In a rover's actuator a belt drives a strain wave gear through this small shaft at about 2,000 rpm. Sixteen are needed a year.

Positions from its gear end:
- gear hub: 8 bore, 0 to 13.5, with an M3 set screw at 3.5
- ball bearing, 12 x 24 x 6, at 15 to 21
- ball bearing, 10 x 19 x 5, at 34 to 39
- belt pulley: 10 bore, 40 to 48, with an M3 set screw at 44

A spring washer pushes the larger bearing's outer ring toward the gear with 67 N; the shaft must carry that force across to the smaller bearing. Both bearings go on from the pulley's end.

The belt pulls with 40 N at 44. Torque is 0.3 N m, 0.8 at peak. A 3 mm rod that does not turn with it passes along the axis.

Truth matters more here than strength: the gear hub must run on the bearings' axis. I turn the shaft from 303 stainless and grind the two journals to 12.004 and 10.004, a light press.

The diameters fall toward the pulley's end: 12, a waist of 11.9, then 10. Each bearing therefore slides freely until it reaches its own seat. A 14.5 collar at 13.5 to 15 stops the larger one, and a circlip in a groove from 38.9 holds the smaller. The washer's 67 N runs between the two.

With 18.5 mm between bearing centres and the belt 7.5 outside, 40 N of pull loads them with 56 and 16 N.

A 4 mm bore clears the rod by 0.5 all round and leaves a 2 mm wall at the gear hub, 1.5 under the set screw's flat. Flats 0.5 deep take the set screws, so their marks do not lock hub or pulley on.

The model, in build123d:

```python
"""Input shaft. Its gear end lies at z = 79, and z runs toward the pulley."""

from build123d import *

ON = (Align.CENTER, Align.CENTER, Align.MIN)
CENTRE = [(0, 0)]


def on(points, z):
    return [(x, y, z) for x, y in points]


EDGE = 0.5  # lead-in chamfer
CENTRED = 0.01
SLIDING = 0.015
ON_SMALL_JOURNAL = 0.004
WAVE_BEARING = 12, 24, 6  # 6901
PULLEY_BEARING = (10, 19, 5)
INPUT_CLIP = 9.6, 13, 1.0  # DIN 471 10
CLIP_PLAY = 0.1
WAVE_JOURNAL_D = WAVE_BEARING[0] + ON_SMALL_JOURNAL
PULLEY_JOURNAL_D = PULLEY_BEARING[0] + ON_SMALL_JOURNAL
SPLINE_Z = 86
SPLINE_T = 6.5
SPLINE_END = SPLINE_Z + SPLINE_T
WAVE_BORE = 8
WAVE_Z = 79
WAVE_END = SPLINE_END
WAVE_SCREW_Z = 82.5
WAVE_BEARING_Z, PULLEY_BEARING_Z = 94, 113  # one close to the wave generator and one close to the belt
WASHER_Z, INPUT_CLIP_Z = WAVE_BEARING_Z + WAVE_BEARING[2], PULLEY_BEARING_Z + PULLEY_BEARING[2]
INPUT_END, INPUT_BORE, INPUT_COLLAR_D, INPUT_WAIST_D = 126, 4, 14.5, 11.9  # the gear breathes through the bore
FLAT_DEPTH, FLAT_L = 0.5, 4  # under each set screw
BELT_W = 6
BELT_Z = 120
PULLEY_SCREW_Z = BELT_Z + BELT_W / 2
INPUT_SHAFT = [
    (INPUT_BORE, WAVE_Z), (WAVE_BORE - CENTRED, WAVE_Z, EDGE), (WAVE_BORE - CENTRED, WAVE_END), (INPUT_COLLAR_D, WAVE_END), (INPUT_COLLAR_D, WAVE_BEARING_Z),
    (WAVE_JOURNAL_D, WAVE_BEARING_Z), (WAVE_JOURNAL_D, WASHER_Z), (INPUT_WAIST_D, WASHER_Z + 1), (INPUT_WAIST_D, PULLEY_BEARING_Z - CLIP_PLAY),
    (PULLEY_JOURNAL_D, PULLEY_BEARING_Z - CLIP_PLAY), (PULLEY_JOURNAL_D, INPUT_CLIP_Z), (PULLEY_BEARING[0] - SLIDING, INPUT_CLIP_Z + INPUT_CLIP[2]),
    (PULLEY_BEARING[0] - SLIDING, INPUT_END, EDGE), (INPUT_BORE, INPUT_END),
]
INPUT_FLATS = [(WAVE_BORE, WAVE_SCREW_Z), (PULLEY_BEARING[0], PULLEY_SCREW_Z)]


def block(size, z0, at=CENTRE, mode=Mode.ADD):
    with Locations(*on(at, z0)):
        Box(*size, align=ON, mode=mode)


def chamfered(outline):
    """The corners (radius, z) of a turned outline, with its chamfers cut."""
    corners, points = [Vector(row[0] / 2, row[1]) for row in outline], []
    for k, (row, corner) in enumerate(zip(outline, corners)):
        neighbours = corners[k - 1], corners[(k + 1) % len(corners)]
        points += [corner + (n - corner).normalized() * row[2] for n in neighbours] if len(row) > 2 else [corner]
    return [(p.X, p.Y) for p in points]


def turn(outline, mode=Mode.ADD):
    with BuildSketch(Plane.XZ) as half:
        Polygon(*chamfered(outline), align=None)
    revolve(half.sketch, Axis.Z, mode=mode)


def clip_levels(clip, z):
    return z, z + clip[2] + CLIP_PLAY


def clip_groove(clip, z):
    (groove, outside, _), (low, high) = clip, clip_levels(clip, z)
    turn([(groove, low), (outside, low), (outside, high), (groove, high)], Mode.SUBTRACT)


with BuildPart() as shaft:
    turn(INPUT_SHAFT)
    clip_groove(INPUT_CLIP, INPUT_CLIP_Z - CLIP_PLAY)
    for d, z in INPUT_FLATS:
        block((2, d, FLAT_L), z - FLAT_L / 2, [(FLAT_DEPTH - d / 2 - 1, 0)], Mode.SUBTRACT)

result = shaft.part
```
